At the front of a robot's forearm, a tube has to be joined to the housing of the wrist joint, so that the joint can be taken off again. From the housing's mouth, 72 mm across, a 60 mm bore runs 12.5 mm deep. Six countersunk M3 screws, evenly spaced, enter it radially, 6 mm in, and midway between two of them a notch for a 3 mm pin is 4.5 mm deep and reaches 3.5 mm beyond the bore. The tube is 60 mm outside, starts 20 mm in front of the mouth, and is bored to 55 mm for its first 26 mm. Its wall has a 4 mm pin hole 12.5 mm from that end, a quarter turn anticlockwise from the notch, seen from the tube. The joint between them carries 45 N m of bending and 50 N m of torsion, keeps dripping water out of the housing and lets loose cables through. The build is 12 a year.

Everything here is round and coaxial, so the piece is turned from 6061 and anodised. One end is made to come apart, the other to stay.

On the housing's side, a 59.95 mm spigot, 12 mm long, has six M3 threads and a 3 mm pin hole for the notch. Its O-ring groove lies 2.6 mm from the end, beyond the screws, so water that comes in by the housing's screw holes still meets the seal. The threads and the pin hole run through into the bore, so the screws must go in with thread lock and the pin with retaining compound, to seal them.

On the tube's side, a 54.9 mm nose, 25 mm long, leaves 0.05 mm all round for adhesive. A 4 mm radial pin holds the angle while it cures; its hole runs into the bore too, so the pin is coated with the same adhesive. Torsion then shears the bond with only 50,000 / 27.5 / 4,310 mm² = 0.42 MPa.

Between them the outside tapers from 72 to 61 mm. The bore is 49 mm in the spigot and 48 mm in the nose, wide enough for the cables. The nose bends at 45,000 / 6,750 mm³ = 6.7 MPa, apart from the pin hole.

The model, in CadQuery:

```python
"""Wrist cone."""

import cadquery as cq

neck, seat, spigot, neck_screw, hub_bore, play = 72, 60, 12, 3, 49, 0.05  # the wrist joint's sizes
NECK_SCREWS = 6
SPIGOT_PIN = (3, 8)
SPIGOT_PIN_Z = -2.6
SPIGOT_PIN_OUT = 2
ORING_DEPTH, ORING_W, ORING_IN = 1.2, 2, 2.6  # the groove's depth and width, and its middle's distance from the spigot's end
FORE_TUBE = 60
TUBE_LAP = 25
LAP_WALL, LAP_GAP, LAP_PIN = 2.5, 0.1, (4, 6)  # each tube's ends are bored, and a pin clocks each cone while the adhesive cures
WRIST_CONE = 20


def half_section(*corners):
    """The half section of a round piece. A corner is (diameter, z), or (diameter, z, chamfer)."""
    spots, points = [cq.Vector(c[0] / 2, c[1]) for c in corners], []
    for i, (corner, at) in enumerate(zip(corners, spots)):
        beside = spots[i - 1], spots[(i + 1) % len(spots)]
        points += [at + (other - at).normalized() * corner[2] for other in beside] if len(corner) > 2 else [at]
    return cq.Workplane("XZ").polyline(points).close()


def spigot_corners():
    """From the bore round to the shoulder. The O-ring lies beyond the screws, so that water from the housing's screw holes meets it."""
    d, root, z = seat - play, seat - 2 * ORING_DEPTH, ORING_IN - spigot
    return [(hub_bore, -spigot, 0.5), (d, -spigot, 0.8), (d, z - ORING_W / 2), (root, z - ORING_W / 2), (root, z + ORING_W / 2), (d, z + ORING_W / 2), (d, 0)]


tube = FORE_TUBE
length = WRIST_CONE

nose = tube - 2 * LAP_WALL - LAP_GAP
bore = tube - 2 * LAP_PIN[1]
cone = half_section(
    *spigot_corners(), (neck, 0, 0.4), (neck, 4), (tube + 1, length), (nose, length),
    (nose, length + TUBE_LAP, 0.8), (bore, length + TUBE_LAP, 0.5), (bore, length - 6), (hub_bore, 2),
).revolve(360, (0, 0, 0), (0, 1, 0))

wall = (seat - hub_bore) / 2 + 1
screw_hole = cq.Workplane("YZ", origin=(seat / 2, 0, -spigot / 2)).circle(neck_screw / 2).extrude(-wall)
for i in range(NECK_SCREWS):
    cone = cone.cut(screw_hole.rotate((0, 0, 0), (0, 0, 1), 360 * (i + 0.5) / NECK_SCREWS))

spigot_pin = (
    cq.Workplane("YZ", origin=(seat / 2 + SPIGOT_PIN_OUT, 0, SPIGOT_PIN_Z))
    .circle(SPIGOT_PIN[0] / 2)
    .extrude(-(wall + SPIGOT_PIN_OUT))
)
lap_pin = (
    cq.Workplane("XZ", origin=(0, tube / 2, length + TUBE_LAP / 2))
    .circle(LAP_PIN[0] / 2)
    .extrude(LAP_PIN[1] + 1)
)

result = cone.cut(spigot_pin).cut(lap_pin)
```
